The moving platen of a casting machine slides on two hardened steel strips, 110 mm wide. A shoe under each side carries it, so that the tie bars don't.

Datum: the strip's top, below the platen's die face, on the strip's centre line.
- The shoe's slot in the platen is 100.3 mm wide and open at both ends. Its roof is 30.4 mm above the strip at the die face and falls by 1:25 to the back, 270 mm behind.
- Oil comes down through a 5 mm hole in the roof, 200 mm behind the die face.
- The die face has an M10 thread, 32 mm deep, 45 mm up and 12 mm left of centre, seen from the front, at both shoes.
- A tie bar passes 67 mm above the strip, in front of the platen too.
- Load 30 kN; stroke 460 mm, 50 times an hour.
- The platen's height must be adjustable by 0.3 mm up or down, from the front, and stay put.
- 120 a year.

The sloping roof asks for a wedge: pushed in by 1 mm, it lifts the platen by 0.04 mm. I mill it from cast CuSn12 bar, which runs well on hardened steel.

The wedge is 100 mm wide and ends in front of the platen in an upright head, 18 mm thick and 57 mm high, which passes 10 mm under the tie bar. An M10 screw through the head draws the shoe in. A second one, threaded in the head beside it, presses on the die face and locks the setting. At the middle setting 22 mm stay free between head and platen.

The sole bears under the platen on about 23,900 mm² after its oil groove, so 30 kN gives 1.3 MPa. The groove zigzags across the sole, 1.5 mm deep, from a 4 mm oil hole. A 24 mm recess over that hole meets the platen's 5 mm one through 9.5 mm of travel either way, or 0.38 mm of height.

The part in OpenSCAD (millimetres):

```openscad
// A gib-head wedge. One screw draws it in until the strip carries platen and die, and the bars don't; the other locks it.
// Origin: on the strip's top and centre line, 135 mm behind the die face at the middle setting; x points to the front.

$fn = 96;
eps = 0.01;

CLEAR_M10 = 11;  // ISO 273
SHOE_X = -135;
SHOE_SIZE = [240, 100, 25];
SHOE_TAPER = 1 / 25;
// from the die face and the strip's top
SHOE_HEAD_X = [22, 40];
SHOE_HEAD_H = 57;
SHOE_PULL = [-12, 45];
SHOE_PUSH = [12, 45];
SHOE_NECK_R = 10;
OIL_FEED_X = -200;
SHOE_GROOVE_Y = [0, 35, -35, 35, 0];
SHOE_GROOVE = [for (k = [-2:2]) [k * (SHOE_X - OIL_FEED_X) / 2, SHOE_GROOVE_Y[k + 2]]];
SHOE_GROOVE_W = 6.35;
SHOE_GROOVE_D = 1.5;

end = SHOE_SIZE[0] / 2;
width = SHOE_SIZE[1];
feed = SHOE_GROOVE[0][0];
neck = SHOE_HEAD_X[0] - SHOE_X;
head = SHOE_HEAD_X[1] - SHOE_X;

// The height of a shoe's tapered back over the strip, at x from the origin.
function shoe_top(x) = SHOE_SIZE[2] + SHOE_TAPER * x;

module wedge() {
    rotate([90, 0, 0])
        linear_extrude(width, center = true)
            offset(r = -SHOE_NECK_R) offset(delta = SHOE_NECK_R)
                polygon([
                    [-end, 0], [head, 0], [head, SHOE_HEAD_H],
                    [neck, SHOE_HEAD_H], [neck, shoe_top(neck)], [-end, shoe_top(-end)]
                ]);
}

// A hole along x through the head, at [y, z].
module head_hole(d, place) {
    translate([end, place[0], place[1]])
        rotate([0, 90, 0])
            cylinder(d = d, h = head - end + eps);
}

module groove() {
    translate([0, 0, -eps])
        linear_extrude(SHOE_GROOVE_D + eps)
            for (i = [0:len(SHOE_GROOVE) - 2])
                hull()
                    for (place = [SHOE_GROOVE[i], SHOE_GROOVE[i + 1]])
                        translate(place) circle(d = SHOE_GROOVE_W);
}

module platen_shoe() {
    difference() {
        wedge();
        head_hole(CLEAR_M10, SHOE_PULL);
        head_hole(10, SHOE_PUSH);
        groove();
        translate([feed, SHOE_GROOVE[0][1], -eps])
            cylinder(d = 4, h = shoe_top(end) + eps);
        // takes the oil at every setting
        translate([feed, SHOE_GROOVE[0][1], shoe_top(feed) - 2])
            cylinder(d = 24, h = shoe_top(end) - shoe_top(feed) + 2);
    }
}

platen_shoe();
```
